Each arm of a delivery drone ends in a motor pod with a position lamp, which must be seen from beyond the arm's end and from both sides. The pod is round, with a 46 mm radius about the motor's axis, and splits on a level plane. Its lower half has a window in the outer end, 34 mm wide at the split and 17 mm deep, with square corners and sides that lean in by 2°; the upper half closes it. Behind the window, a speed controller ends 26 mm from the axis. The part also holds the lamp's circuit board, 29 × 12 × 1.6 mm, whose LEDs shine outward and may reach 100 °C in hot weather. A 2 mm lead comes from inside the pod. Rain and dust must stay out. The yearly need is 6,000.

Light has to pass, and the LEDs run near 100 °C. Polycarbonate stays firm at that heat where acrylic would soften, and it moulds well.

The lens is a box-shaped cup with 1.5 mm walls, open toward the pod's inside, where the lead arrives. Its outline follows the window with the same 2° lean but is 0.2 mm smaller all round, 33.6 × 16.6 mm at the rim, so the pod's two halves enclose it; glue keeps it from sliding out. At the window's own size it would have 0.05 mm of room or less on each side, which is under the tolerances of the two parts. A lens 0.05 mm too wide on each side would wedge 1.4 mm above its place and keep the pod from closing.

Its corners, rounded to 2 mm, leave gaps of up to 1.2 mm in the window's square ones, where rain would enter. The glue is therefore a neutral-cure silicone of the alkoxy kind, which doesn't craze polycarbonate, laid all round and filling the corners before the upper half goes on.

It reaches from 40 to 56 mm from the motor's axis. Its front thus stands 10 mm outside the round pod, and light leaves through the side walls as well as the end.

Six ribs inside stop the board 3.6 mm from the open rim, with 0.17 mm or more to spare at each end, and dabs of the same silicone hold it against them. Almost 11 mm of air then separate the hot board from the front wall. The cup narrows slightly toward its closed end, so it leaves a plain two-part mould without slides.

CAD program (build123d, mm):

```python
"""Lamp lens. z points outward from its open rim, 40 mm from the motor's axis; y points up, with 0 at the pod's split."""

import math
from build123d import *

DIE_DRAFT = 2
LENS = (12, 34, 17)
LENS_WALL = 1.5
LENS_PLAY = 0.2  # room all round in the window, filled with silicone
LAMP_BOARD = (29, 12, 1.6)


def tan(angle):
    return math.tan(math.radians(angle))


def inset(corners, by):
    """The corners of an anticlockwise outline with each side moved inward."""
    moved = []
    for before, here, after in zip(corners[-1:] + corners, corners, corners[1:] + corners[:1]):
        a, b = (Vector(here) - Vector(before)).normalized(), (Vector(after) - Vector(here)).normalized()
        shift = Vector(-a.Y - b.Y, a.X + b.X) * by / (1 + a.dot(b))
        moved.append((here[0] + shift.X, here[1] + shift.Y))
    return moved


def rounded(corners, radius, plane=Plane.XY):
    """A polygon with round corners."""
    with BuildSketch(plane) as outline:
        Polygon(*corners, align=None)
        fillet(outline.vertices(), radius)
    return outline.sketch


def tapered(corners, radius, levels):
    """A solid through the outline at each of the levels (height, inset)."""
    with BuildPart() as solid:
        loft([rounded(inset(corners, by), radius, Plane.XY.offset(z)) for z, by in levels], ruled=True)
    return solid.part


def lens_cup(wall=0.0):
    """The lens along z from its rim, or so far inside it."""
    half, lean = LENS[1] / 2 - wall, LENS[2] * tan(DIE_DRAFT)
    corners = [(-half, -wall), (lean - half, wall - LENS[2]), (half - lean, wall - LENS[2]), (half, -wall)]
    return tapered(corners, 2 - wall, [(0, LENS_PLAY), (LENS[0] + 4 - wall, LENS_PLAY + 0.3)])


with BuildPart() as lens:
    add(lens_cup())
    add(lens_cup(LENS_WALL), mode=Mode.SUBTRACT)
    with BuildSketch(Plane.XY.offset(LENS[0] + 3)):  # ribs under the lamp board
        with Locations((0, -LENS[2] / 2)), GridLocations(LAMP_BOARD[0] - 1.6, 4, 2, 3):
            Rectangle(4.6, 1.5)
    extrude(amount=LAMP_BOARD[2] - LENS[0] - 1, taper=0.6)

result = lens.part
```
